Four of these carry a spin coater's motor plate under its deck: 600 a year.

The deck's underside lies 136 above the plate's top face. Straight above each post the deck has a blind M4 thread, 6.8 deep. Straight below, the 10 thick plate has a 5.5 hole, countersunk from beneath for an M5 screw. A round tub, welded to the deck and bolted to the plate, stands beside the posts, and its rim comes within 9.8 of a post's axis, so a spanner has little swing.

Some 8 kg hang on the four. At 8,000 rpm an off-centre workpiece pulls the plate sideways with 35 N, and the plate should not move by more than 0.01. Solvent may drip here.

Stiffness sideways sets the diameter. With both ends held square, a steel post 16 across and 136 long has 12 × 193,000 × 3,217 / 136³ = 2,960 N/mm. Four posts move by 35 / 11,850 = 0.003 under a steady pull. This one goes round 133 times a second, and 8 kg on 11,850 N/mm sway at 194 Hz, which makes it 1 / (1 - (133 / 194)²) = 1.9 times as much: 0.006, within 0.01. Deck and plate give a little at the posts' ends, which brings the 194 Hz down; the tub braces the plate against that, and keeps it above 200 Hz, so the 0.006 holds. At 10 across the posts alone would sway at 76 Hz, and the spindle would shake them at 4,500 rpm on its way up. The radius of 8 also clears the tub's rim by 1.8.

I turn it from 304 bar, which doesn't rust under solvent and moisture. The end faces do the squaring, so both are turned, with chamfers of 0.5.

Each end has an axial thread 15 deep: M4 at the top for a stud into the deck, M5 at the bottom for the plate's screw.

The top 10 are milled to a hexagon, 14 across flats. Six flats let a spanner take a new grip every 60°, where two would need 180°.

The model, in build123d:

```python
"""Post."""

from build123d import *

CUT = Mode.SUBTRACT
UP = (0, 0, 1)
DOWN = (0, 0, -1)


def facing(at, way, x_dir=None):
    return Plane(at, x_dir=x_dir, z_dir=way).location


DECK_Z = 430
DECK_T = 8
RIM_Z = DECK_Z - DECK_T
PLATE_Z = 276
PLATE_T = 10
PLATE_TOP = PLATE_Z + PLATE_T
POST_D = 16
POST_HOLE_L = 15
POST_STUD = 4
POST_SCREW = 5
POST_FLATS = 14
POST_FLATS_L = 10


def block(x0, x1, y0, y1, z0, z1, mode=Mode.ADD):
    with Locations((x0, y0, z0)):
        Box(x1 - x0, y1 - y0, z1 - z0, align=Align.MIN, mode=mode)


def boss(places, d, length, way=UP, mode=Mode.ADD):
    with Locations(*[facing(p, way) for p in places]):
        Cylinder(d / 2, length, align=(Align.CENTER, Align.CENTER, Align.MIN), mode=mode)


def drill(places, d, depth, way=DOWN):
    boss(places, d, depth, way, CUT)


length = RIM_Z - PLATE_TOP
with BuildPart() as p:
    with BuildSketch():
        Circle(POST_D / 2)
    extrude(amount=length)
    chamfer(p.edges().filter_by(GeomType.CIRCLE), 0.5)
    drill([(0, 0, 0)], POST_SCREW, POST_HOLE_L, UP)
    drill([(0, 0, length)], POST_STUD, POST_HOLE_L)
    with PolarLocations(POST_FLATS / 2, 6):  # for a spanner, which has little swing beside the tub
        block(0, POST_D, -POST_D, POST_D, length - POST_FLATS_L, length, CUT)

result = p.part
```
